- Cools five power devices, 24 W together, in air of up to 45 °C that a fan draws along y at 3.6 l/s. It must stay under 105 °C.
- Datum: x module mid-width, y module front, z board's top; mm.
- Devices and a sensor: backs at x −12.5, tops at z 19.5. M3 × 8 screws at z 16, y 148.5, 166.5, 178.5, 190.5, 202.5 and 212.5, through tabs 2.6 to 3.5 thick. Leads begin 1.2 from the backs.
- Board: 2 mm solder pins at x −17.9, y 141 and 213 carry it.
- Capacitor beside it: 25 diameter, axis along y at x 8.5, z 12.7.
- Room: x from −24, z to 33, y 135 to 228. At x −23.3 to −19.4, y 207 to 215, a bare tongue of the earthed cover hangs down to z 31.8.
- It is live at mains potential; the case is lined.
- 50,000 a year.

Air runs along y and so does every fin, so the piece is an extrusion in aluminium 6063-T6, sawn to 80 mm, then drilled, tapped and reamed.

A 2.4 mm web carries the devices. Behind the screws it thickens to a 6 mm rib, where the M3 screws find 4.5 to 5.4 mm of thread. Fins 1.2 mm thick stand on both sides. Those over the devices grow from 6.5 to 18 mm with height, following the capacitor's round and staying at least 3.9 mm off it.

The outline is about 222 mm long, so the surface is 222 × 80 mm, or 178 cm². At an estimated 1.8 K/W, 24 W adds 43 K and the sink reaches about 88 °C; this is to be tested.

The web starts 4.2 mm above the board. Only a 6 mm foot touches down, set back 3.6 mm from the nearest lead. It has two 2 mm holes, 3.4 mm deep, for the pins.

CAD program (FreeCAD, mm):

```python
"""Heat sink. At mains potential, inside the liners. The devices lie on thermal paste, which is not drawn"""

import FreeCAD as App
import Part
from FreeCAD import Vector

M3 = 3
SINK_X, SINK_Y, SINK_WEB, SINK_FIN, SINK_SCREW_Z = (-21.5, -12.5), (137, 217), 2.4, 1.2, 16
SINK_FOOT_X, SINK_FOOT, SINK_LIFT = SINK_X[1] - SINK_WEB - 3, 6, 4.2  # the foot stands back, 3 clear of the devices' pads
LEFT_FINS, RIGHT_FINS = (9.5, 21.4, 24.5, 27.6), {21.4: 6.5, 24.5: 9, 27.6: 12, 30.7: 18}  # heights; the right ones with their lengths
SINK_THREAD = 6
PIN_DEPTH = 3.4
PIN_LEAD = 2  # lead diameter
PLACES = {
    "Bridge rectifier": [(SINK_X[1], 148.5)], "Boost diode": [(SINK_X[1], 178.5)], "Sink sensor": [(SINK_X[1], 212.5)],
    "Power MOSFET": [(SINK_X[1], y) for y in (166.5, 190.5, 202.5)],
    "Solder pin": [(SINK_FOOT_X, y) for y in (141, 213)],
}
ON_SINK = ("Bridge rectifier", "Power MOSFET", "Boost diode", "Sink sensor")
DEVICES = [y for name in ON_SINK for _, y in PLACES[name]]

left, face = SINK_X
length_y = SINK_Y[1] - SINK_Y[0]
top = max(RIGHT_FINS) + SINK_FIN / 2

web = Part.makeBox(SINK_WEB, length_y, top - SINK_LIFT, Vector(face - SINK_WEB, SINK_Y[0], SINK_LIFT))
bars = [
    # foot for the solder pins
    Part.makeBox(SINK_FOOT, length_y, SINK_FOOT, Vector(SINK_FOOT_X - SINK_FOOT / 2, SINK_Y[0], 0)),
    # rib for the screws
    Part.makeBox(SINK_THREAD, length_y, 2 * M3, Vector(face - SINK_THREAD, SINK_Y[0], SINK_SCREW_Z - M3)),
]
for z in LEFT_FINS:
    bars.append(Part.makeBox(face - left, length_y, SINK_FIN, Vector(left, SINK_Y[0], z - SINK_FIN / 2)))
for z, length in RIGHT_FINS.items():  # over the devices, in the air that passes the capacitor
    bars.append(Part.makeBox(length, length_y, SINK_FIN, Vector(face, SINK_Y[0], z - SINK_FIN / 2)))
sink = web.multiFuse(bars).removeSplitter()
sink = sink.makeFillet(0.45, [edge for edge in sink.Edges if edge.BoundBox.YLength > length_y / 2])

screw_holes = [
    Part.makeCylinder(M3 / 2, SINK_THREAD, Vector(face, y, SINK_SCREW_Z), Vector(-1, 0, 0))
    for y in DEVICES
]
pin_holes = [Part.makeCylinder(PIN_LEAD / 2, PIN_DEPTH, Vector(x, y, 0)) for x, y in PLACES["Solder pin"]]

result = sink.cut(screw_holes + pin_holes)
Part.show(result)
```
